Two battery packs lie side by side on a drone's upper frame plate, held down by straps. Something at each end must keep them from sliding lengthwise when it lands while drifting. Take the worst case as 3 g on 5.2 kg, or 153 N, should the straps slip.

Datum: the plate's top face and the plane of the packs' ends. The packs' flat ends begin 9 mm above the plate. A 3 mm foam pad goes between pack and stop and is squeezed to 2.5 mm. The plate has two M3 threads, 22 mm either side of the middle and 11.5 mm beyond the packs' ends. Battery leads pass on one side, so stay within 55 mm of the middle. The screws must be reachable with the packs in place. Damp air, −10 to +40 °C. 240 a year.

An upright face with a foot is an angle section, so I saw it from 6061-T6 angle, 64 mm long and 2 mm thick, drill two holes and anodise it. No bending tool is needed.

The foot, 15 mm wide, points away from the packs, which leaves the screws free to reach. The holes are 3.4 mm and lie 9 mm from the face: 2.5 mm of squeezed foam and 9 mm make the 11.5 mm asked for.

The upright is 20 mm high, so the pad meets the packs' flat ends from 9 to 20 mm. The push acts about 12.5 mm above the foot: 153 × 12.5 over 64 × 2²/6 = 42.7 mm³ gives 45 MPa, well inside the alloy's range. Tipping about the foot's toe pulls each screw with some 185 N, which an M3 carries.

The part in build123d (millimetres):

```python
"""Pack stop. The foot stands on the plate at z = 0; y = 0 is the upright's face toward the packs, 2.5 mm beyond their ends, and +y points away from them."""

from build123d import *

CLEAR = {2: 2.4, 3: 3.4, 4: 4.5}  # clearance holes
STOP, STOP_T, STOP_SCREWS = (64, 15, 20), 2, (44, 9)  # an angle at each end of the packs: length, foot, height
STOP_PAIR = [(s * STOP_SCREWS[0] / 2, STOP_SCREWS[1]) for s in (-1, 1)]

with BuildPart() as stop:
    with BuildSketch(Plane.YZ):
        Polygon((0, 0), (STOP[1], 0), (STOP[1], STOP_T), (STOP_T, STOP_T), (STOP_T, STOP[2]), (0, STOP[2]), align=None)
    extrude(amount=STOP[0] / 2, both=True)
    with Locations(*STOP_PAIR):
        Hole(CLEAR[3] / 2)

result = stop.part
```
